Design the back of a steel cabinet that carries a worktop and a fume hood. Heights are from the room's floor, sideways sizes from the centreline, and depths forward from the back's own rear face.

It closes the cabinet from 10 to 810 high. Its rear face lies on two corner-post flanges that reach in to 580 each side; the cabinet's sides are at 598.8. The posts' front flanges stand 75 forward and must stay clear. The worktop lies at 810, with its rear edge 22 forward, and needs a ledge; up to 1,000 N lands there if all the apparatus stands at the back. Two vertical M10 bolts at 545 each side, 34 forward, hold the hood down on the same ledge, with about 80 N of uplift each. Two M8 wall anchors sit at 500 each side, 760 high, and pull 155 N each. A water pipe passes at 447 left and a 40 mm drain at 316 left, both 668 high. We need 600 a year.

One folded sheet can close the cabinet, carry the worktop and take the anchors, so I make it from 1.2 mm DC01 by laser and press brake.

The sheet is 1192 x 800. It laps each post flange by 16 mm for spot welds and stays 2.8 mm clear of the sides. Its top edge folds forward 68 mm as the ledge. That puts 46 mm of ledge under the worktop and stops more than 7 mm short of the posts' front flanges. A 15 mm lip turned down stiffens the ledge's free edge, which would otherwise sag between the posts. How far it still sags under 1,000 N is to be tested.

The ledge has two 11 mm holes for the M10 bolts. In the sheet are two 9 mm holes for the anchors, only 50 mm below the fold, where the ledge backs them up. Two 60 mm holes pass the pipes; round the 40 mm drain that leaves 10 mm for a wall that isn't quite where the drawing says.

The part in CadQuery (millimetres):

```python
"""Cabinet back, laid on its rear face: y is up, from 410 above the room's floor, and z is forward."""

import cadquery as cq

W = 1200
D = 620
T = 1.2  # all steel panels; every bend has an inside radius of one thickness
SIDES = (-1, 1)
FOOT = 10
BASE = 810
CAB_H = BASE - FOOT
CAB_Z = (BASE + FOOT) / 2
RAIL_D = 76
POST = 100
OPEN = W / 2 - POST
SLAB = 12.7
BENCH = BASE + SLAB
TAP_X = -447
SINK_X = -316
SINK_DEEP = 90
TAIL_L = 26
TRAP_IN, TRAP_OUT = 18, 57
TRAP_Z = TRAP_IN - SINK_DEEP - TAIL_L
DRAIN_Z = BENCH + TRAP_Z - TRAP_OUT

NORTH = CAB_H / 2
FLANGE = RAIL_D - 8
LIP = 15

# the sheet in section, with its north edge folded up and the lip turned in
back = (
    cq.Workplane("YZ")
    .moveTo(-NORTH, 0)
    .hLineTo(NORTH - 2 * T)
    .tangentArcPoint((2 * T, 2 * T))
    .vLineTo(FLANGE - 2 * T)
    .tangentArcPoint((-2 * T, 2 * T))
    .hLineTo(NORTH - LIP)
    .vLineTo(FLANGE - T)
    .hLineTo(NORTH - 2 * T)
    .tangentArcPoint((T, -T))
    .vLineTo(2 * T)
    .tangentArcPoint((-T, -T))
    .hLineTo(-NORTH)
    .close()
    .extrude((W - 8) / 2, both=True)
)

# bolt holes in the folded edge
bolts = (
    cq.Workplane("XZ", origin=(0, NORTH + 5, 0))
    .pushPoints([(s * 545, 35 - T) for s in SIDES])
    .circle(11 / 2)
    .extrude(15)
)
back = back.cut(bolts)

back = (
    back.copyWorkplane(cq.Workplane("XY"))
    .pushPoints([(x, DRAIN_Z - CAB_Z) for x in (TAP_X, SINK_X)])
    .circle(60 / 2)
    .cutThruAll()  # water and drain
    .copyWorkplane(cq.Workplane("XY"))
    .pushPoints([(s * OPEN, BASE - 50 - CAB_Z) for s in SIDES])
    .circle(9 / 2)
    .cutThruAll()  # two M8 wall anchors keep it from tipping
)

result = back
```
